- Covers the wiring side of a robot's upper arm at the elbow. Wires, a brake and an encoder lie under it, and a fitter opens it for service.
- Datum: the elbow axis, with y along the arm away from the shoulder. Heights are from the casting's flat rim.
- M3 threads in the rim at (-41, -26), (-13, -89), (48.5, -87), (46, -26) and (0, 46).
- The rim is round at about R49.5 over the elbow. Toward the shoulder it ends at a straight edge at y = -115.5, where the casting's surface comes up at a slope of 29°. The outside must run on flush from both.
- The elbow motor, 33 mm in diameter there, ends 9.5 mm above the rim.
- The arm swings at about 300°/s, so nothing may stick out and catch.
- 800 a year, indoors.

The motor sets the height. It ends 9.5 mm above the rim, and with 2 mm of air and a 2.5 mm wall the cover comes to 14 mm. Toward the shoulder it slopes down at 29° to carry on the casting's surface, and a closed end wall stops 0.3 mm short of it.

A shell with curves in both directions, at 800 a year, calls for injection moulding, here in ABS. The sides have 1° of draft and the outer edge a 5 mm radius, so nothing catches.

Deep round wells for the screws would take room from the wires. Each M3 screw stands instead in a slot that opens through the side of the cover, 6.4 mm wide at its floor. The floor is 5.5 mm above the rim, so the heads stay below the outer surface. The slots widen upward by 2° a side, and the mould needs no slides for them.

CAD program (build123d, mm):

```python
"""Arm cable cover. The origin is on the shoulder axis, in the arm's middle plane: the elbow axis is at y = 226 and the rim at z = 59.5."""

import math
from collections import namedtuple
from functools import cache
from build123d import *

UPPER = 226  # shoulder axis to elbow axis
DRAFT = 1
STOCK = 1.5
COVER_WALL = 2.5
CLEAR = {2.5: 2.9, 3: 3.4, 4: 4.5, 5: 5.5, 8: 9}
DRUM_HALF = 36
ARM = ((0, 0, 58.6), (0, UPPER, 50.5), (-8.5, 185, 35), (-81, 108, -70), (-44, 84, -35))  # arcs of the side view
LEG_OUT = 59.5
ARM_HALF = 73.5
COVER_START = 110.5
CROTCH = 130
ARM_COVER_SCREWS, ARM_COVER_SEAT = ((-41, 200), (-13, 137), (48.5, 139), (46, 200), (0, 272)), 65
SWING, SWING_RAMP = ((0, 0, 59.5), (-76, 65, 56)), 35  # where the casting is cut back to swing past the shoulder; it ends at the rim, below the cover
CENTRE = ((0, 0),)
CUT = Mode.SUBTRACT


def outline(points):
    """A polygon; a third number rounds that corner."""
    with BuildSketch() as sketch:
        Polygon(*[p[:2] for p in points], align=None)
        for x, y, r in (p for p in points if len(p) == 3):
            fillet(sketch.vertices().sort_by_distance((x, y, 0))[0], r)
    return sketch.face()


def panel(w, h, r=0, x=0, y=0):
    corner = (r,) if r else ()
    return outline([(x + i * w / 2, y + j * h / 2, *corner) for i, j in ((-1, -1), (1, -1), (1, 1), (-1, 1))])


def rounds(circles, inset=0):
    """Arcs (x, y, r), anticlockwise, joined by their tangents; a negative r is a hollow."""
    circles = [(Vector(x, y), r - inset) for x, y, r in circles]
    pairs = list(zip(circles, circles[1:] + circles[:1]))
    out = [(b - a).normalized().rotate(Axis.Z, -math.degrees(math.acos((ra - rb) / (b - a).length))) for (a, ra), (b, rb) in pairs]
    rim = []
    for k, ((a, ra), (b, rb)) in enumerate(pairs):
        rim.append(Edge.make_tangent_arc(a + out[k - 1] * ra, out[k - 1].rotate(Axis.Z, 90), a + out[k] * ra))
        rim.append(Edge.make_line(a + out[k] * ra, b + out[k] * rb))
    return Face(Wire(rim))


def prism(face, z0, z1, taper=0, plane=Plane.XY, mode=Mode.ADD):
    face = face if face.normal_at().Z * (z1 - z0) > 0 else -face
    extrude(plane.offset(z0) * face, amount=abs(z1 - z0), taper=taper, mode=mode)


def turned(points, at=(0, 0), plane=Plane.XY, mode=Mode.ADD):
    """Revolves an outline of (radius, z) about the plane's normal."""
    place = plane.location * Pos(*at)
    revolve(place * (Plane.XZ * outline(points)), Axis(place.position, plane.z_dir), mode=mode)


def boss(d, z0, z1, at=CENTRE, plane=Plane.XY, mode=Mode.ADD):
    with Locations([plane.location * Pos(x, y, (z0 + z1) / 2) for x, y in at]):
        Cylinder(d / 2, abs(z1 - z0), mode=mode)


def creases(part):
    """The edges at which faces meet at an angle."""
    normals = {}
    for face in part.faces():
        for edge in face.edges():
            normals.setdefault(edge, []).append(face.normal_at(edge @ 0.5))
    return ShapeList(e for e, n in normals.items() if len(n) == 2 and n[0].get_angle(n[1]) > 20)


def notches(screws, ways, r, z0, z1, taper):
    """Cuts a slot from each screw outward, or without ways a plain counterbore."""
    for at in () if ways else screws:
        turned([(0, z0), (r, z0), (r - (z1 - z0) * math.tan(math.radians(taper)), z1), (0, z1)], at, mode=CUT)
    for (x, y), way in zip(screws, ways):
        prism(Pos(x, y) * Rot(0, 0, way) * rounds([(0, 0, r), (14, 0, r + 1)]), z0, z1, taper, mode=CUT)


def arm_body(inset, root):
    """The +z half of the arm with its cover, inset from the skin; root is its half width at the shoulder."""
    knee, slope = CROTCH + inset / 4, math.tan(math.radians(29))
    half = ARM_HALF - inset
    with BuildPart() as body:
        prism(rounds(ARM, inset), -STOCK, ARM_HALF + 5, DRAFT)
        prism(outline([(-70, -5), (290, -5), (290, half), (knee, half, 70 - inset), (knee - (half - root) / slope, root, 10), (-70, root)]), -100, 100, plane=Plane.YZ, mode=Mode.INTERSECT)
    return body.part


@cache
def arm_skin():
    with BuildPart() as skin:
        add(arm_body(0, 43))
        fillet([e for e in creases(skin.part) if e.center().Z > DRUM_HALF], 5)
        prism(outline([(-70, DRUM_HALF + STOCK), (66, DRUM_HALF + STOCK), (96, 58), (-70, 58)]), -100, 100, plane=Plane.YZ, mode=CUT)
        prism(rounds(SWING, -1), DRUM_HALF + STOCK, LEG_OUT, -SWING_RAMP, mode=CUT)
    return skin.part


Shell = namedtuple("Shell", "outside room rim screws seat foot", defaults=(None,))


def notched(skin, hollow, rim, screws, ways, seat_z, r=3.2):
    with BuildPart() as outside:
        add(skin)
        notches(screws, ways, r, seat_z, seat_z + 25, -2)
    with BuildPart() as room:
        add(hollow)
        notches(screws, ways, r + 1.7, rim - 2, seat_z + 25, -2)
    return Shell(outside.part, room.part, rim, screws, seat_z)


@cache
def arm_shell():
    with BuildPart() as skin:
        add(arm_skin())
        prism(panel(200, 200, y=COVER_START + 100.3), LEG_OUT, 100, mode=Mode.INTERSECT)
    with BuildPart() as room:
        add(arm_body(COVER_WALL, 40))
        fillet([e for e in creases(room.part) if e.center().Z > DRUM_HALF], 5 - COVER_WALL)
        prism(panel(200, 200, y=COVER_START + 103), LEG_OUT - 1, 100, mode=Mode.INTERSECT)
    return notched(skin.part, room.part, LEG_OUT, ARM_COVER_SCREWS, (190, 200, 0, 0, 90), ARM_COVER_SEAT)


shell = arm_shell()

with BuildPart() as moulding:
    add(shell.outside)
    if shell.room:
        add(shell.room, mode=CUT)
    if shell.foot:
        boss(shell.foot[0], shell.rim - shell.foot[1], shell.rim, shell.screws)
    notches(shell.screws, (), CLEAR[3] / 2, shell.seat, shell.rim - 2, DRAFT)

result = moulding.part
```
